A thigh strap 38 mm wide laps over its own beginning, and its outer end must be fastened there so that the wearer can set it by hand. The beginning is faced with loop pile, 30 mm wide, from 3 to 262 mm from its end; the overlap is about 85 mm on the largest thigh, 700 mm round, and 330 mm on the smallest, 450 mm round. The strap pulls up to 59 N along its length, is opened several times a day over work trousers, and 600 fasteners are needed a year.

The pull runs along the joint, which is the direction in which hook and loop holds best, and it can be set at any girth. So the outer end gets hook tape on its inner face.

The tape is 30 mm wide, like the pile, which leaves 4 mm of webbing on each side so that no hooks stand out past the strap. It is 127 mm long and starts 3 mm from the strap's end. On the largest thigh about 80 mm of it meets pile; the other 47 mm lies on the trousers, and its hooks can roughen their cloth. So each strap for a thigh over about 650 mm comes with a loose 47 mm piece of the pile, which the wearer presses onto the bare hooks. On the smallest the end runs past the pile, but about 60 mm still grips. At 59 N that is 59 / (60 x 30) = 0.033 N/mm², a light load for such tape.

At 1 mm thick it adds little to the lap. It comes at width and is hot-cut to length.

The part in build123d (millimetres):

```python
"""Upper hook tape."""

import math
from functools import cache
from itertools import pairwise
from build123d import *

WEBBING_T = 1.5  # wide webbing
HOOK_T, PILE_T = 1, 1.5  # the two halves of hook-and-loop tape
LIE = 0.05  # room between a strap and what it lies on
SEAM_EDGE = 3  # from an edge to its topstitching
EASE_R, EASE_ANGLE = 4, 15  # the bends where a strap steps over an edge
HEM_ANGLE, HEM_LAP = 35, 4  # a hem is rolled to four thicknesses, not folded twice and pressed flat
RING_CORNER_R = 35
RING_CORNER_RUN = 6
RING_END_RUN = 8
RING_SUNK, RING_END = 5, -285  # how far the panel flattens a strap; the heading of its outer end
RINGS = {"upper": (45, 79, 16), "lower": (112, 70, 19)}  # below the panel's top, radius, outward from its top's middle
RING_LAP = 190  # degrees of overlap at the front; the upper strap closes on thighs of 450 to 700
RING_HOOK_L = 130
RING_TAPE_W = 30


class Fold:
    """A bend of a flat: it starts at the Y axis of line and turns by angle, positive toward the flat's top."""

    def __init__(self, line, angle, radius, before):
        self.line, self.angle, self.radius, self.before = line, angle, radius, before
        self.width = math.radians(abs(angle)) * radius
        self.rise = math.copysign(radius, angle)

    def plane(self, depth):
        """The plane across the flat, so deep into the bend."""
        return Plane(self.line * Pos(depth) * Location(Plane.YZ))

    def carry(self, depth):
        """What takes the flat at that depth to its place."""
        turn = Pos(Z=self.rise) * Rot(Y=-self.angle * depth / self.width) * Pos(-depth, 0, -self.rise)
        return self.before * self.line * turn * self.line.inverse()


class Course:
    """How a flat lies when worn: on frame up to its first fold, then from fold to fold along +X (way 1) or -X (way -1)."""

    def __init__(self, frame, way=1):
        self.frame, self.way, self.folds, self.reach, self.last = frame, way, [], 0, Location()

    def ahead(self, run):
        return Pos(self.way * (self.reach + run)) * Rot(Z=90 - 90 * self.way)

    def bend(self, run, angle, radius, skew=0):
        """Straight on by run, then a bend whose line stands skew to the strap."""
        fold = Fold(self.ahead(run) * Rot(Z=skew), angle, radius, self.last)
        self.folds.append(fold)
        self.reach += run + fold.width / math.cos(math.radians(skew))
        self.last = fold.carry(fold.width)
        return self

    def onto(self, face, radius):
        """Straight on, then the bend that lays the strap on the XY plane of face."""
        goal = Plane((self.frame * self.last * self.ahead(0)).inverse() * face)
        normal = goal.z_dir * math.copysign(1, goal.z_dir.Z)
        angle, skew = math.copysign(math.acos(normal.Z), -normal.X), math.atan(normal.Y / normal.X)
        run = normal.dot(goal.origin) / normal.X - radius * math.tan(abs(angle) / 2) / math.cos(skew)
        return self.bend(run, math.degrees(angle), radius, math.degrees(skew))

    def step(self, start, rise, climb=EASE_ANGLE, radius=EASE_R, skew=0):
        """Two light bends from start on, which set the strap over by rise."""
        slope, angle = math.radians(climb), math.copysign(climb, rise)
        ramp = (abs(rise) - 2 * radius * (1 - math.cos(slope))) / math.sin(slope) / math.cos(math.radians(skew))
        return self.bend(start - self.reach, angle, radius, skew).bend(ramp, -angle, radius, skew)

    def hem(self, start, thickness):
        """The tip turned back from start on. It is sewn after threading, and is too thick to follow the strap through its ladder."""
        roll, slope = 1.5 * thickness + LIE, math.radians(HEM_ANGLE)
        ramp = (2 * roll * math.cos(slope) - thickness - LIE) / math.sin(slope)
        self.bend(start - self.reach, 180 + HEM_ANGLE, roll).bend(ramp, -HEM_ANGLE, roll)
        self.length = self.reach + HEM_LAP
        return self

    def level_with(self, place):
        """How far along the course its last straight passes that place."""
        return self.way * ((self.frame * self.last).inverse() * place).position.X

    def at(self, along):
        """The frame on the strap's middle line, so far along the course."""
        spot, carry = Pos(self.way * along), Location()
        for fold in self.folds:
            depth = (fold.line.inverse() * spot).position.X
            if depth > 0:
                carry = fold.carry(min(depth, fold.width))
        return self.frame * carry * spot


def threaded(frame, stations, slant=0):
    """The course of a strap round bars that lie along the frame's Y. Stations are (x, z, radius): ends have radius 0, and a bar on top of the strap a positive one."""
    runs, heads = [], []
    for (x0, z0, r0), (x1, z1, r1) in pairwise(stations):
        run = math.sqrt((x1 - x0) ** 2 + (z1 - z0) ** 2 - (r1 - r0) ** 2)
        runs.append(run / math.cos(math.radians(slant)))
        heads.append(math.degrees(math.atan2(z1 - z0, x1 - x0) - math.atan2(r1 - r0, run)))
    course = Course(frame * Pos(stations[0][0], 0, stations[0][1]) * Rot(Y=-heads[0]) * Rot(Z=slant))
    for run, (before, after), (_, _, radius) in zip(runs, pairwise(heads), stations[1:]):
        course.bend(run, (after - before) % math.copysign(360, radius), abs(radius), -slant)
    course.length = course.reach + runs[-1]
    return course


def parted(solids, plane):
    """The solids behind a plane and those ahead of it."""
    bits = [bit for solid in solids for bit in Compound(solid.split(plane, Keep.ALL)).solids()]
    ahead = [plane.to_local_coords(bit.center()).Z > 0 for bit in bits]
    return [b for b, a in zip(bits, ahead) if not a], [b for b, a in zip(bits, ahead) if a]


def bent(solid, fold):
    """What lies within a fold, bent: a revolve where its section is even, else a loft through its sections."""
    box = solid.moved(fold.line.inverse()).bounding_box()
    count = 4 + round(box.size.X / 8)
    depths = [box.min.X + box.size.X * k / count for k in range(count + 1)]
    cuts = [solid.intersect(Face.make_rect(2000, 2000, fold.plane(depth))).faces()[0] for depth in depths]
    if all(abs(cut.area - cuts[0].area) + abs((cut.center() - cuts[0].center()).dot(fold.plane(0).x_dir)) < 1e-4 for cut in cuts):
        axis = Axis.Y.located(fold.before * fold.line * Pos(Z=fold.rise))
        turn = fold.angle * box.size.X / fold.width
        return Solid.revolve(cuts[0].moved(fold.carry(depths[0])), abs(turn), axis.reverse() if turn > 0 else axis)
    return Solid.make_loft([cut.outer_wire().moved(fold.carry(depth)) for cut, depth in zip(cuts, depths)])


def worn(blank, *courses):
    """A flat blank laid along its courses. The result remembers them for the cutting room."""
    base, laid = blank.solids(), []
    for course in courses:
        base, rest = parted(base, course.folds[0].plane(0))
        for fold in course.folds:
            straight, rest = parted(rest, fold.plane(0))
            within, rest = parted(rest, fold.plane(fold.width))
            laid += [bit.moved(fold.before) for bit in straight] + [bent(bit, fold) for bit in within]
        laid += [bit.moved(course.last) for bit in rest]
    first, *others = base + laid
    whole = first.fuse(*others, tol=1e-3) if others else first
    piece = Part(whole.solids())
    piece.blank, piece.courses = blank, courses
    return piece


def strip(start, end, width, thickness, floor=None):
    """A length of webbing along X, on floor or centred on XY."""
    with BuildPart() as webbing:
        with BuildSketch(Plane.XY.offset(-thickness / 2 if floor is None else floor)):
            with Locations(((start + end) / 2, 0)):
                Rectangle(abs(end - start), width)
        extrude(amount=thickness)
    return webbing.part


@cache
def ring_course(level):
    """A thigh strap: from its inner end on the inside of the thigh, round the front, behind the panel, and round again until it laps that end."""
    radius = RINGS[level][1]
    over, centre = radius + WEBBING_T + PILE_T + HOOK_T, RING_SUNK - radius

    def corner(way, size):
        return way * math.sqrt((size - RING_CORNER_R) ** 2 - (centre + RING_CORNER_R) ** 2 + RING_CORNER_RUN ** 2), -RING_CORNER_R, -RING_CORNER_R

    def end(heading, size, run):
        spot = Vector(run, size).rotate(Axis.Z, heading)
        return spot.X, centre + spot.Y, 0

    return threaded(Location(), [end(RING_END + RING_LAP, radius, -RING_END_RUN), (0, centre, -radius), corner(-1, radius), corner(1, over),
                                 (0, centre, -over), end(RING_END, over, RING_END_RUN)])


level = "upper"

course = ring_course(level)

result = worn(strip(course.length - RING_HOOK_L, course.length - SEAM_EDGE, RING_TAPE_W, HOOK_T, -WEBBING_T / 2 - HOOK_T), course)
```
